One of these at each end of an air cylinder guides, seals and wipes its hollow rod. We need 120 a year.

Measure from the end block's outer face. Inward, the block has a seat 86 mm in diameter and 14 mm deep. Outward comes a plate 15.9 mm thick with a 79.4 mm hole. At the front, the housing follows with another 79.4 mm hole, 14 mm deep, in which this part must centre the cylinder. At the rear, a urethane bumper of 63.5 mm diameter can strike its end, 31.8 mm out, with up to 10.5 kN.

The chromed rod measures 50.73 mm and makes 100,000 strokes a year. It runs in a bronze bush, 57.08 mm outside and 26 mm long, with an O-ring of 50 × 3.5 mm and a 2 inch type H wiper. Air at up to 10 bar pushes the part outward with 3.8 kN. The cylinder is baked at 120 °C.

Everything round the rod has to be concentric, so one turned piece of 6061-T6 carries bush, seal and wiper.

Its head, 85.94 mm in diameter and 14 mm long, fills the block's seat. The plate then traps it by a shoulder 3.3 mm wide, which carries the 3.8 kN at about 5 MPa, so it needs no screws. An O-ring in the head's rim keeps the air in. The boss, 79.34 mm in diameter, has 0.06 mm of play in the housing and so centres the cylinder.

The bush sits innermost, in a 57 mm seat, where air presses it against a step. It is 0.08 mm tight. A 100 K bake takes about 0.03 mm of that, because aluminium grows more than bronze, so it still grips.

Next comes the rod's O-ring, in a 56.6 mm groove that squeezes it by 16%, and outermost the wiper, which stops dirt first. Between them the bore is 51.4 mm, so the aluminium clears the rod.

The model, in build123d:

```python
"""Gland. Carries the rod's bush, seal and wiper; the front one's boss centres the cylinder in the housing.

Z points outward from the head's inner end; the block's outer face lies at z = 14.
"""

from build123d import *

EDGE = 0.5
GROOVE_W = 3.3
GROOVE_DEPTH = 2
PLATE_T = 15.9
BOSS_D = 79.34
BOSS_L = 15.9
BOSS_EDGE = 1.5
GLAND_D, GLAND_SEAT, GLAND_H, GLAND_GROOVE_Z, GLAND_BORE = 85.94, 86, 14, 5, 51.4
GLAND_L = GLAND_H + PLATE_T + BOSS_L
BUSH_SEAT = 57
BUSH_L = 26
ROD_SEAL_D, ROD_SEAL_W, ROD_SEAL_Z = 56.6, 4.7, 29.5
WIPER_D, WIPER_W, WIPER_Z, WIPER_THROAT = 60.4, 5.2, 38.4, 54.2  # groove for a 2 inch type H wiper


def section(*steps):
    """Half section of a round piece, from its corners (diameter, z)."""
    return Face(Wire.make_polygon([(d / 2, 0, z) for d, z in steps]))


def band(inner, outer, z, height):
    return section((inner, z), (outer, z), (outer, z + height), (inner, z + height))


def rims(piece, *corners):
    """The round edges at these (diameter, z)."""
    return [e for e in piece.edges().filter_by(GeomType.CIRCLE) if any((e.arc_center - Vector(0, 0, z)).length + abs(2 * e.radius - d) < 0.001 for d, z in corners)]


with BuildPart() as gland:
    revolve(section((BUSH_SEAT, 0), (GLAND_D, 0), (GLAND_D, GLAND_H), (BOSS_D, GLAND_H), (BOSS_D, GLAND_L), (WIPER_THROAT, GLAND_L),
                    (WIPER_THROAT, WIPER_Z), (GLAND_BORE, WIPER_Z), (GLAND_BORE, BUSH_L), (BUSH_SEAT, BUSH_L)))
    chamfer(rims(gland, (BOSS_D, GLAND_L)), BOSS_EDGE)
    chamfer(rims(gland, (GLAND_D, 0), (BUSH_SEAT, 0), (WIPER_THROAT, GLAND_L)), EDGE)
    revolve(band(GLAND_SEAT - 2 * GROOVE_DEPTH, GLAND_SEAT, GLAND_GROOVE_Z, GROOVE_W), mode=Mode.SUBTRACT)
    revolve(band(0, ROD_SEAL_D, ROD_SEAL_Z, ROD_SEAL_W), mode=Mode.SUBTRACT)
    revolve(band(0, WIPER_D, WIPER_Z, WIPER_W), mode=Mode.SUBTRACT)

result = gland.part
```
